A 550 g floor toy has two axles, front and rear, and one part should serve as both. All distances are from its middle. On the front one a gear with a 4.06 mm bore must spin freely between -1.6 and 5.4 mm, while a hub and a bush further out than 6 mm on either side must turn with the axle. Two DIN 6799 clips of size 3.2 have their inner faces at 15.4 mm on each side and take a spring's thrust of 7 N. At each end a wheel, the same piece left and right, slides on by hand; its bore runs from 25.3 mm to a closed end at 37.5 mm. The wheels' crank pins must always end up half a turn apart. The drive gives at most 0.135 N m, and floors may be damp. The maker needs 200,000 a year.

The parts on this axle have to find their angle without a gauge, so it gets a flat at each end, 1.5 mm from the centre. Both flats lie in one plane. Two like wheels that face opposite ways then stand with their cranks half a turn apart, and neither can go on wrongly.

The middle stays round for 5.6 mm to each side, where the gear spins. The diameter is 4 mm and the length 74 mm, half a millimetre short of each wheel's closed end. Two grooves of 3.2 mm take the clips. There the torque gives 16 × 135/(π × 3.2³) = 21 MPa, little for steel. On the rear axle the grooves stay empty, which costs less than a second part.

At this volume the blank is headed from C10C wire with its 0.3 mm chamfers. The grooves are rolled, the flats milled, and zinc plating keeps off rust.

The part in CadQuery (millimetres):

```python
"""Axle. Both flats lie in one plane, parallel to the cranks, so that two like wheels stand half a turn apart."""

import cadquery as cq

LEAD = 0.3
AXLE_D = 4
AXLE_FLAT = 1.5
AXLE_HALF = 37
AXLE_ROUND = 5.6
CLIP_Y, CLIP = 15.4, (3.2, 7, 0.6)  # DIN 6799 3.2: groove, outside, thickness

groove, _, clip = CLIP
axle = cq.Workplane("XY").circle(AXLE_D / 2).extrude(AXLE_HALF, both=True).edges("%CIRCLE").chamfer(LEAD)
ring = cq.Workplane("XY", origin=(0, 0, CLIP_Y - 0.05)).circle(AXLE_D).circle(groove / 2).extrude(clip + 0.05)
flat = (
    cq.Workplane("XY", origin=(0, AXLE_FLAT, AXLE_ROUND))
    .box(2 * AXLE_D, AXLE_D - AXLE_FLAT, AXLE_HALF - AXLE_ROUND, centered=(True, False, False))
)
for tool in (ring, flat):
    axle = axle.cut(tool).cut(tool.mirror("XY"))

result = axle
```
